A rotary indexer needs the cam that steps its turret. Datum: the cam's axis and mid-plane.

- The turret's axis lies in the mid-plane, 230 mm from the cam's axis and square to it.
- Twelve radial rollers, 52 mm in diameter, reach from 150 to 174 mm from the turret's axis. The turret's body ends at 149 mm.
- One cam turn moves the turret 30°, smoothly, with 90° of the turn at rest. At rest it must be locked both ways.
- The centre distance can be closed slightly at assembly to remove play.
- Shaft: 75 mm, with a key 20 mm wide standing 4.5 mm proud. Nuts clamp the cam over a length of 150 mm.
- The housing leaves a tunnel 172 mm across.
- Turret torque 1,200 N m, 50 rpm, in oil.
- 120 a year.

Two rollers must hold the turret at rest, so a rib runs between them. It carries on for 240° to each side of mid-rest, and one roller can take over before another leaves. Beyond the working stretch the flanks fall away by up to 0.4 mm, so that rollers enter freely.

The rib's tip stays 153 mm from the turret's axis, 4 mm clear of the body. The groove floor is at 181 mm, 5 mm beyond the corners of the roller ends. That leaves 11.5 mm of hub at the waist. The keyway sits under the resting part of the rib, where the metal is thicker.

Near mid-step a middle roller carries about 8.2 kN over some 20 mm of flank. An outer one carries about 7.7 kN, but over only some 12 mm, because the cam's 160 mm outside diameter cuts its flank short. Against a flat flank that is roughly 950 MPa of contact pressure, so the surface must be hard. I use 42CrMo4, turned, milled in one set-up and nitrided, which hardly distorts it. A 4 mm root fillet suits a ball cutter.

CAD program (build123d, mm):

```python
"""Globoidal cam."""

from math import atan2, cos, degrees, pi, radians, sin
from build123d import *

CENTRES = 230
STOPS, INDEX_ANGLE = 12, 270
STEP = 360 / STOPS
ROLLER_D = 52
CAM_D, CAM_L, CAM_BORE = 160, 150, 75
TIP_R, ROOT_R, ROOT_FILLET = 153, 181, 4  # the rib's tip and root lie so far from the output axis
RIB_WRAP, RIB_STEP = 240, 3  # degrees to each side of mid-dwell, and between sections
FLANK_PLAY, ENTRY_RELIEF, ENTRY_ANGLE = 0.005, 0.4, 25  # closing the centre distance takes up the play
OUTER_BEARS, INNER_BEARS = 190, 174
CAM_KEY = (110, 20, 12)
HUB_KEY_DEPTH = 4.9


def turret_angle(cam_angle):
    """The modified sine law, in degrees from mid-dwell."""
    t = min(max((abs(cam_angle) - (360 - INDEX_ANGLE) / 2) / INDEX_ANGLE, 0), 1)
    if 1 / 8 < t < 7 / 8:
        rise = 2 + pi * t - 9 / 4 * sin((pi + 4 * pi * t) / 3)
    else:
        rise = 4 * round(t) + pi * t - sin(4 * pi * t) / 4
    return STEP * rise / (4 + pi) * (1 if cam_angle > 0 else -1)


def roller_axis(cam_angle, side, r):
    """A point of the roller's axis on one side of the rib, r from the output axis, as the cam sees it."""
    swing = radians(turret_angle(cam_angle) + side * STEP / 2)
    return Vector(CENTRES - r * cos(swing), 0, r * sin(swing)).rotate(Axis.Z, cam_angle)


def flank(angle, side, r):
    """(radius, z) at which that roller touches the rib in the cam's half plane at this angle."""
    bears = OUTER_BEARS if side * angle > 0 else INNER_BEARS
    cam_angle = angle
    for _ in range(8):
        relief = ENTRY_RELIEF * sin(pi / 2 * min(max((abs(cam_angle) - bears) / ENTRY_ANGLE, 0), 1)) ** 2
        centre = roller_axis(cam_angle, side, r)
        travel = roller_axis(cam_angle + 0.01, side, r) - centre
        normal = (roller_axis(cam_angle, side, r + 1) - centre).cross(travel).normalized()
        touch = centre + normal * side * (ROLLER_D / 2 + FLANK_PLAY + relief)
        seen = touch.rotate(Axis.Z, -angle)
        cam_angle -= degrees(atan2(seen.Y, seen.X))
    return Vector(seen.X, seen.Z)


radii = list(range(TIP_R - 9, ROOT_R + 3, 3))
with BuildPart() as cam:  # right-hand globoidal cam, mid-dwell toward +X
    for k in range(round(2 * RIB_WRAP / RIB_STEP) + 1):
        angle = k * RIB_STEP - RIB_WRAP
        with BuildSketch(Plane.XZ.rotated((0, 0, angle))):
            with BuildLine():
                low, high = [Edge.make_spline([flank(angle, side, r) for r in radii], parameters=radii) for side in (-1, 1)]
                add([low, high])
                Line(low @ 0, high @ 0)
                Line(low @ 1, high @ 1)
            make_face()
    loft()
    for throat, mode in ((TIP_R, Mode.INTERSECT), (ROOT_R, Mode.ADD)):  # waisted outside, then the hub
        with BuildSketch(Plane.XZ):
            Rectangle(CAM_D / 2, CAM_L, align=(Align.MIN, Align.CENTER))
            with Locations((CENTRES, 0)):
                Circle(throat, mode=Mode.SUBTRACT)
        revolve(axis=Axis.Z, mode=mode)
    hub = cam.faces().filter_by(GeomType.TORUS).sort_by(SortBy.AREA)[-1]
    fillet(hub.edges().filter_by(GeomType.BSPLINE), ROOT_FILLET)
    Hole(CAM_BORE / 2)
    Box(CAM_BORE / 2 + HUB_KEY_DEPTH, CAM_KEY[1], CAM_L, align=(Align.MIN, Align.CENTER, Align.CENTER), mode=Mode.SUBTRACT)

result = cam.part
```
